- Turns in the first stage of a vane vacuum pump, carries its two vanes and drives the second rotor.
- Datum: shaft axis; z = 0 at the chamber's rear wall, z toward the motor (mm).
- Iron chamber: bore 120, 125 long, centred 9 below the axis. Gap at the top: 0.04.
- Vanes 7.92 thick and 37.5 high, which must sink in fully. Three springs, 4.6 across, run from vane to vane at z = 22.5, 62.5 and 102.5.
- Plain bearings of 25: z = −30 to 0, of which the second rotor's journal needs the part below −18.5, and z = 125 to 141. Seal lips for a 25 shaft at z = 146 and 153.
- The second rotor has a tang 17 × 7.9, 8 long.
- Coupling hub: bore 24, z = 160 to 185, key 8 × 7 × 20.
- 10 N m at 1,400 rpm; 765 N on each bearing.
- Rotor at 100 °C, iron at 75 °C.
- 600 a year.

Drum and shaft are one piece of C45, turned from bar, slotted, hardened on the journals and ground between centres. That keeps the drum true to its bearings, which a 0.04 mm gap needs.

The drum is 101.92 mm across and 124.9 mm long, so the cold end play is 0.10 mm. Warm, it grows 125 × (80 × 11.5 − 55 × 10) × 10⁻⁶ = 0.05 mm more than the iron, and half the play remains.

Two opposite slots, 8 mm wide, end 13 mm from the axis. The vanes sink in with 0.46 mm to spare, and the slots just miss the 24.96 mm journals, so a cutter can run out at both ends. Three 5 mm holes through the core take the springs.

The rear journal is 18 mm long. Its end has a closed socket, 18 × 8 mm and 8 mm deep, for the tang. An open slot would cut through the bearing surface. The rear centre for grinding lies at the socket's floor, out of reach of a plain 60° centre, which would be 4.6 + 2 × 8 × tan 30° = 13.9 mm across at the socket's mouth. Grind on a centre whose nose is turned down to 7 mm over its first 15 mm.

The shaft steps down to 24 mm for the hub. Its keyway carries 10 N m / 10 mm = 1,000 N, or 1,000 / (4 × 12) = 21 MPa.

CAD program (OpenSCAD, mm):

```openscad
// First rotor.

$fn = 192;

ROTOR_D = 102;
TIP_GAP = 0.04;  // set on foil before the stack is pinned
FRONT_T = 28;
STAGE1 = 125;
END_PLAY = 0.1;  // at 100 C in iron at 75 C the rotor gains 0.05
STAGE1_X = -FRONT_T - STAGE1;
JOURNAL_D = 24.96;
ROOT_R = 0.4;
SLOT_W = 8;
SLOT_FLOOR = 13;
POCKET_D = 5;
SPRINGS1 = [-40, 0, 40];
STUB_L = 18;
TANG_SOCKET = [18, 8];
TANG_L = 8;
CENTRE_DEPTH = 4;  // centres for grinding
SHAFT_D = 24;
HUB_X = 7;
HUB_L = 25;
// DIN 6885
KEY_W = 8;
KEY_H = 7;
KEY_L = 20;
KEY_DEPTH = 4;
HUB_Z = HUB_X - STAGE1_X;
KEY_Z = HUB_Z + HUB_L / 2;
eps = 0.01;

// Points of an arc about c, from angle a to angle b.
function arc(c, r, a, b, steps = 12) =
    [for (i = [0 : steps]) c + r * [cos(a + (b - a) * i / steps), sin(a + (b - a) * i / steps)]];

module slot(length, width) {
    hull()
        for (side = [-1, 1])
            translate([side * (length - width) / 2, 0])
                circle(d = width);
}

// A centre that opens upward at z = 0.
module centre_hole() {
    translate([0, 0, -CENTRE_DEPTH])
        cylinder(h = CENTRE_DEPTH + eps, r1 = 0, r2 = (CENTRE_DEPTH + eps) * tan(30));
}

// Drum, journals and drive end in one turning.
module turned() {
    r = ROTOR_D / 2 - TIP_GAP;
    face = END_PLAY / 2;
    root = JOURNAL_D / 2 + ROOT_R;
    rotate_extrude()
        polygon(concat(
            [[0, -STUB_L], [JOURNAL_D / 2, -STUB_L]],
            arc([root, face - ROOT_R], ROOT_R, 180, 90),
            [[r, face], [r, STAGE1 - face]],
            arc([root, STAGE1 - face + ROOT_R], ROOT_R, 270, 180),
            [[JOURNAL_D / 2, HUB_Z - 1.5],
             [SHAFT_D / 2, HUB_Z],
             [SHAFT_D / 2, HUB_Z + HUB_L - 1],
             [SHAFT_D / 2 - 1, HUB_Z + HUB_L],
             [0, HUB_Z + HUB_L]]
        ));
}

difference() {
    turned();

    // vane slots
    for (a = [90, 270])
        rotate(a)
            translate([SLOT_FLOOR, -SLOT_W / 2, 0])
                cube([ROTOR_D, SLOT_W, STAGE1]);

    // spring pockets, through from floor to floor
    for (z = SPRINGS1)
        translate([0, 0, STAGE1 / 2 + z])
            rotate([90, 0, 0])
                cylinder(d = POCKET_D, h = 2 * (SLOT_FLOOR + eps), center = true);

    // keyway
    translate([SHAFT_D / 2 - KEY_DEPTH, 0, KEY_Z])
        rotate([90, 0, 90])
            linear_extrude(KEY_H)
                rotate(90)
                    slot(KEY_L, KEY_W);

    // drives the second rotor, and leaves the journal whole
    translate([0, 0, -STUB_L - eps])
        linear_extrude(TANG_L + eps)
            slot(TANG_SOCKET[0], TANG_SOCKET[1]);

    translate([0, 0, HUB_Z + HUB_L])
        centre_hole();
    translate([0, 0, TANG_L - STUB_L])
        mirror([0, 0, 1])
            centre_hole();
}
```
